Six motor leads, each 2 mm thick and lying in two rows of three, leave through a notch in a 3 mm aluminium wall, and this piece must protect them from its edges and keep any pull off their solder joints. From the centre of the bundle the notch ends 4.5 mm to the rear, where it is 11 mm wide with corners of 2 mm radius; it widens by 3 degrees a side toward its open end, which the stator's face closes 10 mm to the front. A 1 mm cord is tied round the leads on the inside, a circuit board's edge leaves 5 mm of depth from the wall's outer face at the notch's open end and the winding's insulator 4.95 mm, the wall leans 2 degrees outside and 2.5 degrees inside, and 30,000 pieces are needed yearly.

The cord is the stop. A pull on the leads draws it against the floor of a cup 3 mm deep, and lips 1.5 mm wide on both sides pass the force to the inside of the wall. As long as the cord grips, the solder joints see none of it.

I mould it in PA6, which is tough and does not cut the leads' insulation. The outside follows the notch with 0.1 mm of play, so the bracket slides over it, open end first, and the stator traps it. Its faces lean with the wall and finish flush outside.

The depth is at most 4.85 mm, which leaves 0.15 mm to the board and 0.1 mm to the insulator. The cup's walls are 1.2 mm thick. The passage is 6.1 by 4.1 mm, close round the 6 by 4 mm bundle, and opens outward by 10 degrees. That alone does not spare bent leads: a plain outer rim is a sharp corner of about 100 degrees, and a lead bent further than 10 degrees bears on it. So the rim is rounded to 1 mm; the floor is 1.4 mm thick there and has room for it.

The part in CadQuery (millimetres):

```python
"""Lead bushing. A stiff cup in the rear bracket's notch. The tie bears on its floor, and its lips on the inside of the bracket's wall.

z = 0 is its back, and z points out of the motor. y points to the rear: the stator's face is at y = 47, the centre of the bundle at y = 57.
"""

from math import radians, tan
import cadquery as cq

FRAME = 85
HALF = FRAME / 2
STACK_FRONT = 15
STACK_LENGTH = 32
STACK_REAR = STACK_FRONT + STACK_LENGTH
WALL = 3
STOCK = 0.5  # the bracket is cast this much longer, and the lean of its wall counts from there
REAR_DRAFT = 2
CORE_DRAFT = 3
ROOM_DRAFT = 2.5
BOARD_FLATS = 75
LEAD_D = 2
LEAD_DEPTH = 57
OUTLET_W = 11
OUTLET_END = LEAD_DEPTH + 4.5
OUTLET_R = 2
LIP = 1.5  # at each side of the bushing, behind the bracket's wall
BUSHING_PLAY = 0.1
BUSHING_WALL = 1.2
BUSHING_DRAFT = 1
BUSHING_X = -BOARD_FLATS / 2 - 0.15  # its back, which board and insulator stop
CUP_DEPTH = 3
BELL_MOUTH = 10  # degrees
RIM_R = 1  # on the passage's outer rim, where the leads bend


def lean(height, angle):
    return height * tan(radians(angle))


def outlet(grow, start, lip=0):
    """The notch for the lead bushing, as a sketch across and in depth; open toward the stator."""
    half, end = OUTLET_W / 2 + grow + lip, OUTLET_END + grow
    mouth = half + lean(OUTLET_END - start, CORE_DRAFT)
    corners = [(-mouth, start), (mouth, start), (half, end), (-half, end), (-mouth, start)]
    return cq.Sketch().polygon(corners).vertices(">Y").fillet(OUTLET_R + grow)


def bushing_cup():
    inset = BUSHING_PLAY + BUSHING_WALL
    outline = outlet(-inset, STACK_REAR + BUSHING_WALL)
    return cq.Workplane("XY").placeSketch(outline).extrude(CUP_DEPTH, taper=BUSHING_DRAFT)


def up_to_wall(outline, height, angle):
    front, rear = STACK_REAR - STOCK, OUTLET_END + WALL
    below_wall = (
        cq.Workplane("YZ")
        .polyline([(front, -WALL), (rear, -WALL), (rear, height - lean(rear - front, angle)), (front, height)])
        .close()
        .extrude(OUTLET_W, both=True)
    )
    return cq.Workplane("XY").placeSketch(outline).extrude(2 * WALL, taper=BUSHING_DRAFT).intersect(below_wall)


lead_way = (
    cq.Sketch()
    .rect(3 * LEAD_D + BUSHING_PLAY, 2 * LEAD_D + BUSHING_PLAY)
    .vertices()
    .fillet(LEAD_D / 2)
)
passage = (
    cq.Workplane("XY", origin=(0, LEAD_DEPTH, CUP_DEPTH))
    .placeSketch(lead_way)
    .extrude(WALL, taper=-BELL_MOUTH)
)

bushing = (
    up_to_wall(outlet(-BUSHING_PLAY, STACK_REAR, LIP), HALF - WALL + BUSHING_X, ROOM_DRAFT)
    .union(up_to_wall(outlet(-BUSHING_PLAY, STACK_REAR), HALF + BUSHING_X, REAR_DRAFT))
    .cut(bushing_cup())
    .cut(passage)
)
rim = bushing.faces(">Z").val().innerWires()[0]
bushing = bushing.newObject(rim.Edges()).fillet(RIM_R)

result = bushing
```
